- Joins a robot's controller board to the cell holder below it, and gives pupils a field of 3.2 mm holes on a 5 mm grid.
- Datum: centre of the holder's top face, 58 × 63 mm, which has M2 countersunk screws coming up at (0, ±27.5).
- Spring clips, 12 mm wide, hook 0.7 mm over the holder's long edges at (29, 5.5) and (-29, -9.5) and rise 3.0 mm above it.
- Controller: 69 × 63 mm, 11 mm above this piece's top face. Holes for 2 mm tapping screws at (-19.5, 6.5), (5, -19), (4.5, 18.3). Free of solder also at (-23, -20), (25, -14), (-25.2, 18.5), (21.5, 24).
- Two pins, 0.64 square, pass down at (-32.3, 7.7) and (-32.3, 10.3).
- Load: pushing in a 24-pin module, about 36 N.
- Indoors. 6,000 a year.

Pushing 36 N onto a board held only by its connector pins would crack solder joints. So the controller lies on seven pillars, 4.6 mm across and 11 high, at the seven free spots. Three take tapping screws and the board comes off for repair.

Pillars, grid and ribs in one piece point to moulding; in ABS the screws cut their own thread. A cut sheet would need seven loose spacers.

The plate is 69 × 63 mm and 2 mm thick. Ribs 3.2 mm high stand on the holder and leave the clips 0.2 mm of room. They run midway between the rows of holes, so they cut into no hole, and they stiffen the plate where the pillars press. But their faces lie 1.9 mm from the centres of the holes beside them and an M3 nut needs 2.75 mm, so under the plate a nut fits only away from ribs and clips.

Grid holes are left out only where a pillar, pin or nut needs the place. The M2 nuts lie in shallow hexagon traps, so the screws tighten from below without a spanner.

CAD program (CadQuery, mm):

```python
"""Grid board: its pillars carry the controller and its ribs stand on the cell holder.

The origin is on the plate's underside, 3.2 above the holder's top face, whose centre lies at x = 0, y = 2. Up is +Z.
"""

import math
import cadquery as cq

GRID = 5
KIT_HOLE = 3.2  # passes M3
PILOT = 1.6
DRAFT, FINE_DRAFT = 1, 0.6
PITCH = 2.54
PIN_HOLE = 1
TRAY_Y = 2
CLIP_RISE = 3
HOLDER_W = 58
HOLDER_SCREW_Y = 27.5
BOARD_W, BOARD_L, BOARD_CORNER = 69, 63, 0.5
PLATE_T, PLATE_SCREW_HOLE = 2, 2.2
PLATE_RIB_H, PLATE_RIB_T = CLIP_RISE + 0.2, 1.2  # the spring clips reach into this gap
PLATE_RIBS_X, PLATE_RIB_Y = (1.5 * GRID, 4.5 * GRID), 5 * GRID
SMALL_NUT, NUT_TRAP = (4, 1.6), 0.6  # ISO 4032 M2: across flats and height
STACK_H, STACKER_AT = 11, (-32.3, 11)
PILLAR_D = 4.6
BOARD_RESTS = ((-23, -18), (25, -12), (-25.2, 20.5), (21.5, 26))  # the controller only rests here
BOARD_SCREWS = ((-19.5, 8.5), (5, -17), (4.5, 20.3))  # the controller is screwed down here


def rod(d, z0, z1, at=((0, 0),), draft=0):
    """A boss or hole of d at z0 that narrows toward z1 by the draft."""
    h = abs(z1 - z0)
    places = cq.Workplane("XY", origin=(0, 0, z0)).pushPoints(at)
    if draft:
        end_radius = d / 2 - h * math.tan(math.radians(draft))
        cone = cq.Solid.makeCone(d / 2, end_radius, h, dir=cq.Vector(0, 0, z1 - z0))
        return places.eachpoint(lambda loc: cone.moved(loc), useLocalCoordinates=True)
    return places.circle(d / 2).extrude(z1 - z0)


def lead_in(d, z, way, at=((0, 0),), size=0.3):
    """Chamfers the mouth of a hole of d that runs from z the given way."""
    return rod(d + 2 * size, z, z + way * size, at, draft=45)


def quadrants(points):
    return sorted({(sx * x, sy * y) for x, y in points for sx in (1, -1) for sy in (1, -1)})


def row(count, pitch=PITCH):
    return [(k - (count - 1) / 2) * pitch for k in range(count)]


HOLDER_SCREWS = [(0, TRAY_Y + s * HOLDER_SCREW_Y) for s in (-1, 1)]


def pin_holes(count, *places):
    return [(x, y + dy, PIN_HOLE) for x, y in places for dy in row(count)]


STACKER_HOLES = pin_holes(2, STACKER_AT)


def plate_holes():
    """The 5 mm grid, less the places of pins, pillars and nuts."""
    taken = [(p[:2], 3.8) for p in STACKER_HOLES] + [(p, 4.6) for p in BOARD_RESTS + BOARD_SCREWS] + [(p, 5.5) for p in HOLDER_SCREWS]
    return [p for p in [(x, TRAY_Y + y) for x in row(13, GRID) for y in row(12, GRID)] if all(math.dist(p, q) > clear for q, clear in taken)]


outline = cq.Sketch().rect(BOARD_W, BOARD_L).vertices().fillet(BOARD_CORNER)
plate = cq.Workplane("XY", origin=(0, TRAY_Y, 0)).placeSketch(outline).extrude(PLATE_T, taper=DRAFT)
ribs_along_x = (
    cq.Workplane("XY", origin=(0, TRAY_Y, 0))
    .pushPoints(quadrants([(0, PLATE_RIB_Y)]))
    .rect(HOLDER_W - 1, PLATE_RIB_T)
    .extrude(-PLATE_RIB_H, taper=FINE_DRAFT)
)
ribs_along_y = (
    cq.Workplane("XY", origin=(0, TRAY_Y, 0))
    .pushPoints(quadrants([(x, 0) for x in PLATE_RIBS_X]))
    .rect(PLATE_RIB_T, 2 * PLATE_RIB_Y)
    .extrude(-PLATE_RIB_H, taper=FINE_DRAFT)
)

trap_flats = SMALL_NUT[0] + 0.1 + 2 * NUT_TRAP * math.tan(math.radians(10))  # at the mouth
nut_traps = (
    cq.Workplane("XY", origin=(0, 0, PLATE_T))
    .pushPoints(HOLDER_SCREWS)
    .polygon(6, trap_flats / math.cos(math.radians(30)))
    .extrude(-NUT_TRAP, taper=10)
)

result = (
    plate.union(ribs_along_x)
    .union(ribs_along_y)
    .union(rod(5.4, 0, -PLATE_RIB_H, HOLDER_SCREWS, draft=FINE_DRAFT))
    .union(rod(PILLAR_D, PLATE_T, PLATE_T + STACK_H, BOARD_RESTS + BOARD_SCREWS, draft=FINE_DRAFT))
    .cut(rod(PILOT + 0.05, PLATE_T + STACK_H, PLATE_T, BOARD_RESTS + BOARD_SCREWS, draft=FINE_DRAFT))
    .cut(lead_in(PILOT + 0.05, PLATE_T + STACK_H, -1, BOARD_SCREWS))
    .cut(rod(KIT_HOLE, 0, PLATE_T, plate_holes()))
    .cut(rod(PIN_HOLE, 0, PLATE_T, [p[:2] for p in STACKER_HOLES]))
    .cut(rod(PLATE_SCREW_HOLE, -PLATE_RIB_H, PLATE_T, HOLDER_SCREWS, draft=-FINE_DRAFT))
    .cut(nut_traps)
)
```
